Frame and handle of a hand-held tube bender. A square rack runs through it; a lever below is squeezed toward it. Datum: rack axis, with distances back from the crossbar's middle.

- Rack: 12 mm square, slides 100 mm; its tail reaches 289 back, and its cross pin stops at 177.
- Crossbar: 23.5 × 6 mm, top 15.5 below. 3 kN acting on the axis pushes it forward; an M8 × 20 wing screw clamps it from beneath.
- Former: underside 13.3 below; works ahead of 90.
- 6 mm dowels: lever at 116, 14 below (hub 20 wide); detent at 150.5, 11 below (12 wide).
- Springs: M4 screw at 167.5, seat 18 below; ledges at 132.5, 17.1 below, 10 each side; 4 mm anchor at 55, seat 28.5 below.
- Lever stops: shut at 174.9, 19.9 below, sloping 13°; open, against the hub's front, 44° from upright.
- Damp sites; greased from below. 4,000 a year.

One piece has to guide the rack, carry 3 kN from crossbar to pivot, and fit the hand. At 4,000 a year I die cast it in A380 and powder coat it.

The underside is open, so bosses, ledges and stops all form along one pull, and grease gets in. The rack runs under a bridge and over saddles at front and rear; windows in the top let the upper die reach the saddles. The guide is then broached to 12.15 mm through the open handle, whose walls are 3.2 mm thick, and about 2.4 mm under the grip's sunk panels.

The crossbar lies in a recess whose front wall takes the thrust. The nose bends most at the recess's rear corner, so that corner has a 3.5 mm radius and stands clear of the bar. Ribs brace the wing screw's boss, and its seat, 35.5 mm below the axis, puts the screw's tip level with the bar's top. The dowel holes are 5.98 mm for a press fit, with countersunk mouths.

CAD program (build123d, mm):

```python
"""Body."""

from functools import cache
from math import radians, tan
from build123d import *

GUIDE = 12.15
CROSS_PIN_D = 4
BAR_WIDTH = 23.5
BAR_THICK = 6
BAR_TOP = -15.5
WING_SEAT = -35.5
WING_HOLE = 9
BACK = 11.3
BODY_ROWS = [(-28, 24.6, BACK), (-8, 24.6, BACK), (12, 24.3, BACK), (32, 23.1, BACK), (52, 21.1, BACK), (72, 18.9, BACK),
             (92, 16.9, BACK), (112, 15.4, BACK), (132, 14.2, BACK), (152, 13.3, BACK), (172, 12.7, BACK), (189, 12.5, 11.4),
             (205, 12.4, 12.8), (221, 12.2, 15), (237, 12.1, 15.3), (253, 12, 13), (267, 11.9, 10.8), (278, 11.8, 12.8),
             (287, 11.7, 14.5), (296, 11.6, 12.5)]
UNDERSIDE = [(-32, -38.5), (10, -39.5), (57, -40), (100, -40), (122, -37.5), (143, -31), (165, -22), (187, -13.5),
             (213, -8.4), (235, -6.8), (255, -6.6), (274, -7), (284, -6.5), (290, -4), (295, 1)]
BODY_FOOT, OUTER_DRAFT, INNER_DRAFT = -46, 1, 1.5
SHOULDER_R, END_R, STEP_R, EDGE_R = 6, 5.5, 1.5, 1
NOSE_Y, NOSE_R, NOSE_TOP, HOUSING_Y, CHEEK_TOP, END_Y = -26, 55, -16.5, 90.5, 5, 292.5
BRIDGE_FRONT, BRIDGE_REAR, HANDLE_Y = 108.5, 157, 178
GRIP_CENTRE, GRIP_RADII, GRIP_SINK = (230.5, 17), (42, 16.8), 0.8
RIBS, RIB_Y, RIB_PITCH, RIB_WIDTH = 4, 229, 16.5, 3.5
HANDLE_WALL, RIB_DRAFT, CORNER_R = 3.2, 3, 0.7
FRONT_RELIEF, REAR_RELIEF, REAR_RELIEF_R = 0.5, 1.1, 3.5  # round the crossbar's lower edges; the nose bends most at the rear one
STOP_Y, STOP_Z, STOP_SLOPE = 174.9, -19.9, 13  # a sloping pad stops the squeeze
SADDLE_END = 176.9  # meets the rack's stop pin
ROOM = [(7, -20.5), (18.6, -17), (18, 13), (16.2, 50), (10.2, 109), (10.2, 140),
        (7.8, 170), (6, 181)]  # plan of the hollow: half width, place
ROOF = [(-30, -23), (-14.5, -26.5), (19, -20.5), (92.5, -23), (96.5, 1), (112, GUIDE / 2), (153.5, 1), (158.5, -10.5),
        (173.2, -21), (SADDLE_END, 1), (182, 14), (288, 7),
        (END_Y + 6, BODY_FOOT + 1)]  # its height from each place on; the handle's end is open for broach and rack
PIN_HOLE = 5.98
PIN_MOUTH = 7
PIN_SUNK = 0.5
LEVER_PIN, LEVER_PIN_LENGTH = (116, -14), 30
DETENT_PIN, DETENT_PIN_LENGTH = (150.5, -11), 26
LEAN = 22
TRIP = 5
RELEASE = 22
LEAF_SEAT = -18
LEAF_SCREW_Y = 167.5
SCREW_D = 4
SCREW_DEPTH = 7.5
ANCHOR_Y, ANCHOR_BOSS, ANCHOR_HOLE, ANCHOR_DEPTH = 55, -28.5, 4, 8
HUB_FRONT = -9.5
HUB_FOOT = -26
HUB_WIDTH = 20
TRIP_AT = (9.8, 3)
BAR_SEAT = BAR_TOP - BAR_THICK
LEVER_PLACE, LEVER_TRIPS, LEVER_OPEN = (Location((0, *LEVER_PIN), (-LEAN - swing, 0, 0)) for swing in (0, TRIP, RELEASE))
RESTING, TRIPPING = ((place * Pos(0, *TRIP_AT)).position - (0, 0, CROSS_PIN_D / 2) for place in (LEVER_PLACE, LEVER_TRIPS))
BOSSES = [(0, WING_SEAT, 19), (ANCHOR_Y, ANCHOR_BOSS, 9)]  # place, face, diameter
PADS = [(0, LEAF_SCREW_Y + 1.5, LEAF_SEAT, 8, 11, 8), (0, STOP_Y, STOP_Z - 0.5, 6.5, 2.6, 10.5),  # x, y, face, width, length, height
        (0, 100, -11, 10, 10, 5.4),  # lengthens the front saddle under the rack
        (0, 0, WING_SEAT + 1.5, 48, 4.5, 10), *((side * 5.5, 8, WING_SEAT + 1.5, 4, 40, 16) for side in (-1, 1)),  # ribs that brace the wing screw's boss
        *((side * 10, 132.5, RESTING.Z - 0.25, 6.4, 4, 24) for side in (-1, 1)),  # ledges that hold the rest springs' preload
        *((side * 10, DETENT_PIN[0], -16.5, 6.4, 10, 23) for side in (-1, 1))]  # cheeks that centre the detent


def slope(angle):
    return tan(radians(angle))


def both_sides(half):
    """An outline from its right half."""
    return [*half, *((-x, y) for x, y in reversed(half) if x)]


@cache
def body_shell(inset, lean=OUTER_DRAFT):
    """The body's flanks and rounded back, from nose to handle."""
    with BuildPart() as shell:
        for y, half, top in BODY_ROWS:
            with BuildSketch(Plane.XZ.offset(-y)) as section:
                Polygon(both_sides([(half - inset - z * slope(lean), z) for z in (BODY_FOOT, top - inset)]), align=None)
                fillet(section.vertices().group_by(Axis.Y)[-1], SHOULDER_R - inset)
        loft()
    return shell.part


@cache
def body_outside():
    with BuildPart() as ends:
        with BuildSketch(Plane.XY.offset(BODY_FOOT + 1)), Locations((0, (NOSE_Y + END_Y) / 2)):
            SlotOverall(END_Y - NOSE_Y, 2 * NOSE_R, rotation=90)
        extrude(amount=70, taper=OUTER_DRAFT)
    with BuildPart() as panels:  # five sunk panels between the grip's four ribs
        with BuildSketch(Plane.YZ):
            with Locations(GRIP_CENTRE):
                Ellipse(*GRIP_RADII)
            with Locations((RIB_Y, 9)), GridLocations(RIB_PITCH, 0, RIBS, 1):
                Trapezoid(RIB_WIDTH, 20, 88, mode=Mode.SUBTRACT)
        extrude(amount=20, both=True)
        add(body_shell(GRIP_SINK), mode=Mode.SUBTRACT)
    with BuildPart() as body:
        add(body_shell(0))
        add(ends.part, mode=Mode.INTERSECT)
        fillet([e for e in body.edges() if not NOSE_Y + 10 < e.center().Y < END_Y - 10 and e.center().Z > BODY_FOOT + 2], END_R)
        with BuildSketch(Plane.YZ) as steps:  # low nose, cheeks and the window behind the bridge
            Polygon((-40, NOSE_TOP), (HOUSING_Y - 0.7, NOSE_TOP), (HOUSING_Y, CHEEK_TOP), (BRIDGE_FRONT, CHEEK_TOP),
                    (BRIDGE_FRONT + 2, 20), (-40, 20), align=None)
            Polygon((BRIDGE_REAR, CHEEK_TOP), (HANDLE_Y, CHEEK_TOP), (HANDLE_Y + 2, 20), (BRIDGE_REAR - 2, 20), align=None)
            fillet(steps.vertices(), STEP_R)
        extrude(amount=30, both=True, mode=Mode.SUBTRACT)
        fillet(body.edges(Select.NEW), EDGE_R)
        with BuildSketch(Plane.YZ) as recess:  # its front wall takes the crossbar's thrust; round reliefs clear the bar's edges
            wall, front, rear = BAR_WIDTH / 2 + 0.1, BAR_SEAT - FRONT_RELIEF, BAR_SEAT - REAR_RELIEF
            back = wall + REAR_RELIEF
            Polygon((-wall - 0.1, BAR_TOP), (-wall, front), (1.2 - wall, front), (1.3 - wall, BAR_SEAT),
                    (wall - 7, BAR_SEAT), (wall - 4, rear), (back, rear), (back + 0.3, BAR_TOP), align=None)
            for z, r in (front, FRONT_RELIEF), (rear, REAR_RELIEF_R):
                fillet([v for v in recess.vertices() if abs(v.Y - z) < 0.01], r)
        extrude(amount=30, both=True, mode=Mode.SUBTRACT)
        add(panels.part, mode=Mode.SUBTRACT)
    return body.part


def below_body(reach=80):
    with BuildPart() as below:
        with BuildSketch(Plane.YZ):
            with BuildLine():
                (y0, z0), (y1, z1) = UNDERSIDE[0], UNDERSIDE[-1]
                Spline(UNDERSIDE)
                Polyline((y1, z1), (y1 + reach, z1), (y1 + reach, -2 * reach), (y0 - reach, -2 * reach), (y0 - reach, z0), (y0, z0))
            make_face()
        extrude(amount=reach, both=True)
    return below.part


@cache
def body_hollow():
    """The open underside with its bosses and ribs"""
    with BuildPart() as under_roof:
        with BuildSketch(Plane.YZ) as roof:
            corners = []
            for (_, before), (y, after) in zip([(0, BODY_FOOT + 1), *ROOF], ROOF):
                lean = abs(after - before) / 2 * slope(RIB_DRAFT)
                corners += [(y - lean, before), (y + lean, after)]
            Polygon(corners[::-1], align=None)
            fillet(roof.vertices(), EDGE_R)
        extrude(amount=30, both=True)
    with BuildPart() as hollow:
        with BuildSketch():
            Polygon(both_sides(ROOM), align=None)
        extrude(amount=-BODY_FOOT, both=True)
        draft(hollow.faces().filter_by(Axis.Z, reverse=True), Plane.XY, INNER_DRAFT)
        fillet([e for e in hollow.edges() if abs(e.center().Z) < 1], 3)
        add(under_roof.part, mode=Mode.INTERSECT)
        fillet(hollow.edges(Select.NEW).filter_by(lambda e: e.center().Z > BODY_FOOT + 2), CORNER_R)
        add(split(body_shell(HANDLE_WALL, RIB_DRAFT), Plane.XZ.offset(3 - HANDLE_Y), Keep.BOTTOM, Mode.PRIVATE) & under_roof.part)
        add(below_body())
        for y, z, d in BOSSES:
            with BuildSketch(Plane.XY.offset(z)), Locations((0, y)):
                Circle(d / 2)
            extrude(amount=10.5, taper=-RIB_DRAFT, mode=Mode.SUBTRACT)
            fillet(hollow.edges(Select.NEW), EDGE_R)
        for x, y, z, width, length, height in PADS:
            with BuildSketch(Plane.XY.offset(z)), Locations((x, y)):
                RectangleRounded(width, length, EDGE_R)
            extrude(amount=height, taper=-(INNER_DRAFT if x else RIB_DRAFT), mode=Mode.SUBTRACT)
            if y < BRIDGE_REAR:
                fillet(hollow.edges(Select.NEW), CORNER_R)
        with Locations(Location((0, STOP_Y, STOP_Z), (STOP_SLOPE, 0, 0))):
            Box(10, 4, 2, align=(Align.CENTER, Align.CENTER, Align.MAX))
        with Locations(LEVER_OPEN * Pos(0, HUB_FRONT, HUB_FOOT)):  # the opened lever's hub stops flat on this slope
            Box(HUB_WIDTH + 2, 3, 10, align=(Align.CENTER, Align.MIN, Align.MIN))
        with Locations((0, 0, WING_SEAT)):
            Cone(WING_HOLE / 2 + 0.6, WING_HOLE / 2, BAR_SEAT - WING_SEAT, align=(Align.CENTER, Align.CENTER, Align.MIN))
    return hollow.part


with BuildPart() as body:
    add(body_outside())
    add(body_hollow(), mode=Mode.SUBTRACT)
    with BuildSketch(Plane.XZ.offset(5 - HOUSING_Y)):  # rack guide
        Rectangle(GUIDE, GUIDE)
    extrude(amount=HOUSING_Y - HANDLE_Y - 10, mode=Mode.SUBTRACT)
    with BuildSketch(Plane.YZ), Locations(LEVER_PIN, DETENT_PIN):
        Circle(PIN_HOLE / 2)
    extrude(amount=20, both=True, mode=Mode.SUBTRACT)
    for place, length in (LEVER_PIN, LEVER_PIN_LENGTH), (DETENT_PIN, DETENT_PIN_LENGTH):
        with Locations(Location((length / 2 + PIN_SUNK, *place), (0, 90, 0))):
            CounterSinkHole(PIN_HOLE / 2, PIN_MOUTH / 2, 2, 90)
    for y, z, d, depth in (ANCHOR_Y, ANCHOR_BOSS, ANCHOR_HOLE, ANCHOR_DEPTH + 0.5), (LEAF_SCREW_Y, LEAF_SEAT, SCREW_D, SCREW_DEPTH):
        with BuildSketch(Plane.XY.offset(z)), Locations((0, y)):
            Circle(d / 2)
        extrude(amount=depth, mode=Mode.SUBTRACT)

result = body.part
```
